The wall stands between the steering bay and the left battery bay and ties nose, rear wall and leg together. Positions are y/z in mm from the nose face and the floor; its inner face is 146 left of centre. Around it: cover backing at y 3, heel plate at y 242, leg top at z 142, rear wall at y 307.5, deck skin at z 528.5. A 41 mm grommet sits on the rear wall, 137 left, z 172. Steering deck: M8 at 130, 195, 260 and 8 mm dowels at 100, 230, all z 367.5; 2.7 kN a dowel. Battery straps, 25 x 2: 145/227 and 439. Bumper tab, 5 x 60: 22.5/99. Shelf, M4: 104 and 140/473. Cable clamp, M4: 226/146 and 198. Nose cover, M5: 163 left, z 113. Cables through 25 mm grommets: 36/470, 280/224, 215/455. Cooling air must cross. 200 a year.

Nearly everything here hangs on one flat wall, so I cut it from 3 mm S355 by laser and fold it once. The dowels settle the thickness: 2700 N / (8 × 3) = 112 MPa on the hole edge. Their holes are reamed once the chassis is welded, while the M8 screws get 9 mm holes and only clamp.

The front edge is folded outward into a 32 mm flange at y 3. It stiffens the edge and holds the nose cover's pressed-in nut. At the rear the sheet follows heel plate and leg top, then stays 10 mm off the rear wall up to z 202, clear of the grommet's lip.

Two windows, 130 × 70 and 110 × 28, let air through; their corners are rounded. The straps hook into slots of 26 × 3. The bumper's tab has a slot of 5.5 × 61, enough play to slide it in without tools.

The part in build123d (millimetres):

```python
"""Left partition."""

import math
from functools import cache
from build123d import *

SKIN = 1.5
THIN = 2
SHEET = 3
THICK = 15
CLEAR = {3: 3.4, 4: 4.5, 5: 5.5, 6: 6.6, 8: 9}
CLINCH = {4: (5.4, 7.9, 2), 5: (6.4, 8.7, 2), 6: (8.7, 11, 4)}  # self-clinching nuts: hole, body across, body high
EDGE_BREAK = 0.3  # brushed onto the large sheets that a hand meets; with edge=0 their functions give them as cut
SIDES = (1, -1)
DECK_Z = 530
BACK_Y = 312
UNDER_DECK = DECK_Z - SKIN
NOSE_SCREW_X, NOSE_SCREW_Z = 163, 113
FLOOR_Z = 22
LEG_Z = 142
LEG_Y = (245, 1370)
WALL_X, FLANGE_X, WALL_TOP = 146, 178, 523
REAR_FACE = BACK_Y - SKIN
LOOM_Z = 172
GROMMET_HOLE = 25
POWER_HOLE, LINK_HOLE, SIGNAL_HOLE = (36, 470), (280, 224), (215, 455)  # y, z in the partitions
CORNER_T = 5
CORNER_H = 154
CORNER_PLAY = 0.5
CORNER_Z, CORNER_TAB, CORNER_TAB_H = FLOOR_Z + CORNER_H / 2, (141, 20), 60
BATTERY, TRAY_Y, TRAY_Z = (125, 165, 175), 145, (44, 256)
PAD_SQUEEZED = 7
STRAP_Z = BATTERY[2] + PAD_SQUEEZED
STRAP_W = 25
FAN_Z = 500
SHELF_SCREW_Y = (104, 140)
SHELF_SCREW_Z = 473
STEER_Y = 165
BOARD_DECK_Z = 375
DECK_SCREW_Y = (130, 195, 260)
DECK_DOWEL, DECK_DOWEL_Y = (8, 20), [STEER_Y - s * 65 for s in SIDES]  # the dowels carry the nose, 2.7 kN each at most; the screws only clamp
SADDLE_SCREW = 26
SADDLE_Y = 226
UP = (0, 0, 1)


def level(z):
    return Plane.XY.offset(z)


def front(y):
    """The x-z plane at y, seen from the nose."""
    return Plane.XZ.offset(-y)


def side(x):
    """The y-z plane at x, seen from the right."""
    return Plane.YZ.offset(x)


def folded(plane, corners, thickness, radius=None):
    """Section of a folded sheet. One face runs through the corners, the metal lies to its left; radius is inside the bends."""
    radius = radius or thickness
    points = [Vector(*p) for p in corners]
    ways = [(b - a).normalized() for a, b in zip(points, points[1:])]
    lefts = [Vector(-w.Y, w.X) for w in ways]
    edges, ends = [], []
    for depth in (0, thickness):
        start = here = points[0] + lefts[0] * depth
        for k, corner in enumerate(points[1:-1]):
            turn = math.atan2(ways[k].cross(ways[k + 1]).Z, ways[k].dot(ways[k + 1]))
            reach = radius + thickness if turn > 0 else -radius
            centre = corner - ways[k] * (reach * math.tan(turn / 2)) + lefts[k] * reach
            arc = [centre - n * (reach - depth) for n in (lefts[k], (lefts[k] + lefts[k + 1]).normalized(), lefts[k + 1])]
            edges += [Edge.make_line(here, arc[0]), Edge.make_three_point_arc(*arc)]
            here = arc[2]
        end = points[-1] + lefts[-1] * depth
        edges.append(Edge.make_line(here, end))
        ends.append((start, end))
    edges += [Edge.make_line(a, b) for a, b in zip(*ends)]
    with BuildSketch(plane) as section:
        add(Face(Wire(edges)))
    return section.sketch


def outline(plane, corners):
    """A polygon; a corner given as (u, v, r) is rounded."""
    area = sum(a[0] * b[1] - a[1] * b[0] for a, b in zip(corners, [*corners[1:], corners[0]]))
    with BuildSketch(plane) as shape:
        Polygon(*[c[:2] for c in corners][::1 if area > 0 else -1], align=None)
        for corner in (c for c in corners if len(c) == 3):
            fillet(shape.vertices().sort_by_distance(corner[:2])[0], corner[2])
    return shape.sketch


def discs(plane, points, diameter):
    with BuildSketch(plane) as shape:
        with Locations(*points):
            Circle(diameter / 2)
    return shape.sketch


def panes(plane, points, width, height, radius=0):
    with BuildSketch(plane) as shape:
        with Locations(*points):
            RectangleRounded(width, height, radius) if radius else Rectangle(width, height)
    return shape.sketch


def cut(sketch, depth):
    """Sinks the sketch into the piece, against its plane's normal."""
    extrude(sketch, amount=-depth, mode=Mode.SUBTRACT)


def holes(plane, points, diameter, depth):
    cut(discs(plane, points, diameter), depth)


def clinch_holes(plane, points, size, depth):
    holes(plane, points, CLINCH[size][0], depth)


def break_edges(sheet, thickness, size, rims=False):
    """Chamfers the outline and the windows of a sheet on both faces, and with rims its round holes too."""
    def sharp(edge):
        one, other = (face.normal_at(edge @ 0.5) for face in faces[edge])
        return one.get_angle(other) > 45

    if size:
        faces = {}
        for face in sheet.faces():
            for edge in face.edges():
                faces.setdefault(edge, []).append(face)
        through = lambda edge: edge.geom_type == GeomType.LINE and math.isclose(edge.length, thickness, abs_tol=0.01)
        chamfer([edge for edge in faces if len(faces[edge]) == 2 and (rims or not edge.is_closed) and not through(edge) and sharp(edge)], size)


DECK_SCREW_Z = BOARD_DECK_Z - THICK / 2


@cache
def make_right_partition(edge=EDGE_BREAK):
    face, back, heel, root = 2 * SKIN, REAR_FACE - SHEET, LEG_Y[0] - SHEET, 14
    outer = side(WALL_X + SHEET)
    with BuildPart() as wall:
        extrude(outline(outer, [(root, FLOOR_Z), (heel, FLOOR_Z), (heel, LEG_Z), (back - 10, LEG_Z), (back - 10, LOOM_Z + 30, 5), (back, LOOM_Z + 30),
                                (back, WALL_TOP), (back - 8, UNDER_DECK), (root + 8, UNDER_DECK), (root, WALL_TOP)]), amount=-SHEET)
        extrude(folded(level(FLOOR_Z), [(WALL_X, root), (WALL_X, face), (FLANGE_X, face)], SHEET), amount=WALL_TOP - FLOOR_Z, dir=UP)
        cut(panes(outer, [(TRAY_Y, 162)], 130, 70, 15), SHEET)  # air passes between the bays
        cut(panes(outer, [(225, FAN_Z)], 110, 28, 10), SHEET)  # the fans blow in from the deck, so that no floor dust is drawn up
        cut(panes(outer, [(TRAY_Y, z + STRAP_Z + THIN - SHEET / 2) for z in TRAY_Z], STRAP_W + 1, SHEET), SHEET)
        holes(outer, [POWER_HOLE, LINK_HOLE, SIGNAL_HOLE], GROMMET_HOLE, SHEET)
        cut(panes(outer, [(CORNER_TAB[1] + CORNER_T / 2, CORNER_Z)], CORNER_T + CORNER_PLAY, CORNER_TAB_H + 2 * CORNER_PLAY), SHEET)
        holes(outer, [(y, DECK_SCREW_Z) for y in DECK_SCREW_Y], CLEAR[8], SHEET)
        holes(outer, [(y, DECK_SCREW_Z) for y in DECK_DOWEL_Y], DECK_DOWEL[0], SHEET)
        holes(outer, [(y, SHELF_SCREW_Z) for y in SHELF_SCREW_Y], CLEAR[4], SHEET)
        clinch_holes(outer, [(SADDLE_Y, LOOM_Z + s * SADDLE_SCREW) for s in SIDES], 4, SHEET)
        clinch_holes(front(face), [(NOSE_SCREW_X, NOSE_SCREW_Z)], 5, SHEET)
        break_edges(wall, SHEET, edge)
    return wall.part


edge = EDGE_BREAK

with BuildPart() as wall:
    add(make_right_partition(edge=0))
    mirror(about=Plane.YZ, mode=Mode.REPLACE)
    break_edges(wall, SHEET, edge)

result = wall.part
```
